The lower end of a screw-driven ram needs a guide where it passes through a frame plate. Your part holds the sliding bush, a bought composite one of 35 × 39 × 15 mm, and fixes it to the plate.

Datum: the plate's underside, z = 0, on the ram's axis. The plate has a 48 mm H7 bore through its 18 mm and four M4 threads, 10 mm deep, on a 57 mm circle at 45° to the frame's sides.

The ram's shank is 34.96 mm and slides 64 mm, at up to 37 mm/s. A coupling nut on the ram comes up to z = −18, so everything, screw heads included, must stay above that. Above its shank the ram thickens to 46.5 mm, and this shoulder comes down to z = +7. The only load is sideways, about 80 N when the robot swings the moving parts. The bush must not creep out downward with the ram. We build 300 a year.

Concentricity of bush and plate is what counts here, so spigot and bush bore are turned in one setting from 6061. The flange is then faced, drilled and anodised, with spigot and bush bore masked to keep their fits.

A 47.96 mm spigot enters the plate by 4 mm and centres the flange. It ends 3 mm below the ram's shoulder. The flange itself is 68 mm across and 12 mm thick, which leaves 6 mm to the coupling nut. M4 heads sink 4.5 mm into the underside and do not use up that space.

The bush sits in a 39 mm bore from z = −11 to +4, with a press fit. Below it a lip 1 mm thick closes in to 36.5 mm. It stops the bush when the ram drags it down and still clears the shank by 0.77 mm.

Side pressure is 80 N / (35 × 15 mm) = 0.15 MPa, so the short bush is ample and aluminium is stiff enough round it.

CAD program (FreeCAD, mm):

```python
"""Guide flange. Here z = 0 is its own underside, 12 mm below the plate's; the spigot points up."""

import FreeCAD as App
import Part
from FreeCAD import Vector
from math import cos, radians, sin

EDGE = 0.5
SLIP = 0.04  # play of a spigot in its H7 bore
CLEARANCE = {3: 3.4, 4: 4.5, 5: 5.5, 6: 6.6, 8: 9}
CAP_HEAD = {3: (5.5, 2.5), 4: (7, 3), 5: (8.5, 4), 6: (10, 5), 8: (13, 6)}  # ISO 4762: head, key


def cleared(at, screw, thick, sunk=0):
    """Through holes for a cap screw, counterbored `sunk` deep."""
    holes = []
    for x, y in at:
        holes.append(Part.makeCylinder(CLEARANCE[screw] / 2, thick + 2, Vector(x, y, -1)))
        if sunk:
            holes.append(Part.makeCylinder((CAP_HEAD[screw][0] + 1) / 2, sunk, Vector(x, y, 0)))
    return holes


def circle(d, angles):
    return [(d / 2 * cos(radians(a)), d / 2 * sin(radians(a))) for a in angles]


def steps(*rows, inside=False):
    """Turned outline (diameter, z) through lengths (diameter, from, to, chamfer); every corner that stands out is chamfered."""
    way, points = -1 if inside else 1, []
    for k, (d, z0, z1, *edge) in enumerate(rows):
        c = edge[0] if edge else EDGE
        low, high = (c and (not 0 <= n < len(rows) or way * (d - rows[n][0]) > 2 * c) for n in (k - 1, k + 1))
        points += [(d - 2 * way * c, z0), (d, z0 + c)] if low else [(d, z0)]
        points += [(d, z1 - c), (d - 2 * way * c, z1)] if high else [(d, z1)]
    return points


FLANGE_SCREWS, FLANGE_PILOT = circle(57, range(45, 360, 90)), 48
RAM_D = 35
FLANGE_D = 68
FLANGE_T = 12
BUSH_D = 39
BUSH_L = 15
BUSH_LIP = 1
FLANGE_OUT = steps((FLANGE_D, 0, FLANGE_T), (FLANGE_PILOT - SLIP, FLANGE_T, BUSH_LIP + BUSH_L))
FLANGE_IN = steps((RAM_D + 1.5, 0, BUSH_LIP, 0.3), (BUSH_D, BUSH_LIP, BUSH_LIP + BUSH_L), inside=True)
FLANGE_HOLES = cleared(FLANGE_SCREWS, 4, FLANGE_T, 4.5)


def turned(outside, inside):
    """Revolves the section between two outlines of (diameter, z)."""
    points = [Vector(d / 2, 0, z) for d, z in outside + inside[::-1]]
    section = Part.Face(Part.makePolygon(points + points[:1]))
    return section.revolve(Vector(0, 0, 0), Vector(0, 0, 1), 360)


flange = turned(FLANGE_OUT, FLANGE_IN).cut(FLANGE_HOLES)

result = flange
Part.show(result)
```
